A hand plane's blade must be tilted slightly in its own plane, so that its edge lies level. This lever does it, pushed sideways by a finger with up to 50 N.

Datum: its pivot, a 3 mm rivet. The lever lies on the flat floor of a recess 16.3 mm wide and swings 12° each way. The blade's back is 3.6 mm above that floor. 11 mm down from the pivot, on the side facing the blade, the lever carries a disc that works in the blade's slot. The disc has a 3 mm spigot that is riveted over on the floor side, and nothing may stand proud there.

Upward, the recess ends 7 mm past the pivot and the blade 70 mm past it. The finger reaches in behind the blade. Damp workshops; 1,500 a year.

There is only 3.6 mm under the blade, so the lever is a strip 1.5 mm thick. It is 9 mm wide, which leaves room to swing in the recess, and it ends 65 mm above the pivot, just short of the blade's end.

A bare strip edge would be sharp to push. The last 22 mm therefore has a fin bent down at one side, away from the blade, with corners of 5 mm radius. The finger acts about 54 mm from the pivot, so the disc gets 50 × 54 / 11 = 245 N.

The weakest place is the pivot hole. Bending there is 50 × 54 = 2,700 Nmm on a section modulus of 19 mm³, or about 140 MPa. I chose 420 stainless, cut and bent soft and then given a spring temper.

The disc's hole is countersunk on the floor side, so that the riveted spigot ends flush.

The model, in CadQuery:

```python
"""Lateral lever."""

import cadquery as cq

LEVER_AT = 127
LEVER_ARM = 11
LEVER_END = 192
LEVER_W = 9
LEVER_T = 1.5
FIN_L = 22
FIN_H = 10
FIN_R = 5
FIN_BEND_R = 2.5
LEVER_EYE_D = 3.1
SPIGOT_D = 3
SPIGOT_HEAD_D = 4.4

tip = LEVER_END - LEVER_AT
heel = -LEVER_ARM - 5

lever = (
    cq.Workplane("XY", origin=(heel, 0, 0))
    .box(tip - heel, LEVER_W, LEVER_T, centered=(False, True, False))
    .edges("|Z and <X")
    .fillet(4)
)

# Thumb fin, bent down at one side
side = LEVER_W / 2 + FIN_BEND_R
fin = (
    cq.Workplane("YZ", origin=(tip - FIN_L, 0, 0))
    .moveTo(0, 0)
    .lineTo(side - FIN_BEND_R, 0)
    .tangentArcPoint((side, -FIN_BEND_R), relative=False)
    .lineTo(side, -FIN_H)
    .lineTo(side + LEVER_T, -FIN_H)
    .lineTo(side + LEVER_T, -FIN_BEND_R)
    .tangentArcPoint((side - FIN_BEND_R, LEVER_T), relative=False)
    .lineTo(0, LEVER_T)
    .close()
    .extrude(FIN_L)
    .edges("|Y and <Z")
    .fillet(FIN_R)
)

result = (
    lever.union(fin)
    .copyWorkplane(cq.Workplane("YX"))
    .hole(LEVER_EYE_D)
    .copyWorkplane(cq.Workplane("YX", origin=(-LEVER_ARM, 0, 0)))
    .cskHole(SPIGOT_D, SPIGOT_HEAD_D, 90)
)
```
